A vertical ball screw lifts the platform of a hospital robot, and this part holds the screw's foot. It stands on a 6 mm steel plate; take the plate's top as datum. The plate has a 40.3 mm hole on the screw's axis and four M5 threads on a 50 mm circle. The screw's shoulder is 30 mm above the plate and rests on a pair of 7202 angular-contact bearings, 35 mm outside and 11 mm wide each. A 4 mm cap clamps their outer rings from above and shares the four screws. A 20 mm sleeve runs down from the bearings through the plate to a belt pulley. The thrust is 4 kN downward, 6 kN at peak. The nearest bolt heads begin 53 mm from the axis. The space is dry and indoors. 200 a year.

The screw only runs true if both bearings share one bore that is square to the plate. A turned part gives that most simply, and free-cutting steel is strong enough.

The body is 64 mm across and 30 mm high, so by nominal sizes the bearing pair ends level with its top, where the cap meets it. The seat is 35 mm wide and 22 deep. That alone doesn't surely clamp the bearings: rings made for pairing may each be 0.25 mm narrower than their nominal 11 mm, so without shims the cap can land on the body and leave the outer rings 0.5 mm of play, or 0.6 mm in the deepest seat. I tolerance the seat's depth 22 +0.1/0 mm, so that no pair stands proud by itself, and at assembly steel shim rings of 29 x 35 mm go between the upper outer ring and the cap. They are chosen for each pair, in steps of 0.05 mm from 0.05 to 0.65 mm, so that the stack stands 0.01 to 0.06 mm above the body before the screws are tightened. Below the seat a ledge with a 29 mm bore carries the thrust and lets the sleeve turn freely. The ledge's ring measures π (17.5² − 14.5²) = 300 mm², so 6 kN presses it with 20 MPa.

A 40 mm spigot, 4 mm long, centres the housing in the plate. The four 5.5 mm screw holes run right through, with 4.7 mm of wall towards the seat and 4.2 mm towards the outside.

CAD program (build123d, mm):

```python
"""Bearing housing."""

import math
from build123d import *

CLEAR = {3: 3.4, 4: 4.5, 5: 5.5, 6: 6.6, 8: 9, 10: 11}
HOUSING_D = 64
HOUSING_L = 30
HOUSING_PCD = 50
HOUSING_SPIGOT = 40
HOUSING_LIP = 29
SCREW_BEARING = (15, 35, 11)
X, Y, Z = Vector(1, 0, 0), Vector(0, 1, 0), Vector(0, 0, 1)


def polar(radius, degrees):
    return radius * math.cos(math.radians(degrees)), radius * math.sin(math.radians(degrees))


def at(x, y, z, up=Z, along=None):
    """A place whose z points along up."""
    return Plane((x, y, z), x_dir=along or (Y if abs(up.X) > 0.99 else X - up * up.X), z_dir=up).location


def on_circle(pcd, z, angles=(45, 135, 225, 315), up=Z):
    return [at(*polar(pcd / 2, a), z, up) for a in angles]


def corners(points):
    """Each corner of a polygon, with its radius and the ways in and out."""
    spots = [Vector(p[0], p[1]) for p in points]
    return [(v, p[2] if len(p) > 2 else 0, (v - spots[k - 1]).normalized(), (spots[(k + 1) % len(spots)] - v).normalized()) for k, (p, v) in enumerate(zip(points, spots))]


def outline(*points):
    """A face through (x, y) or (x, y, corner radius), anticlockwise."""
    runs = []
    for v, r, a, b in corners(points):
        half = math.radians(a.get_angle(b)) / 2
        runs.append((v - a * r * math.tan(half), v + (b - a).normalized() * r * (1 / math.cos(half) - 1), v + b * r * math.tan(half)) if r else (v, None, v))
    edges = []
    for (start, mid, end), (onward, _, _) in zip(runs, runs[1:] + runs[:1]):
        edges += [Edge.make_three_point_arc(start, mid, end)] if mid is not None else []
        edges += [Edge.make_line(end, onward)] if (onward - end).length > 1e-6 else []
    return Face(Wire(edges))


def holes(d, places, depth=12):
    with Locations(*places):
        Hole(d / 2, depth)


def turned(profile):
    """Revolves a profile of (radius, z) about z."""
    revolve(Plane.XZ * outline(*profile), Axis.Z)


SEAT_R, SEAT_Z = SCREW_BEARING[1] / 2, HOUSING_L - 2 * SCREW_BEARING[2]  # the seat is 22 +0.1/0 deep; shims under the cap make up for narrow bearings
BEARING_HOUSING = [(HOUSING_LIP / 2, -4), (HOUSING_SPIGOT / 2 - 0.6, -4), (HOUSING_SPIGOT / 2, -3.4), (HOUSING_SPIGOT / 2, 0), (HOUSING_D / 2 - 0.5, 0), (HOUSING_D / 2, 0.5), (HOUSING_D / 2, HOUSING_L - 0.5),
                   (HOUSING_D / 2 - 0.5, HOUSING_L), (SEAT_R + 0.6, HOUSING_L), (SEAT_R, HOUSING_L - 0.6), (SEAT_R, SEAT_Z), (HOUSING_LIP / 2, SEAT_Z)]

with BuildPart() as part:
    turned(BEARING_HOUSING)
    holes(CLEAR[5], on_circle(HOUSING_PCD, 0), HOUSING_L)

result = part.part
```
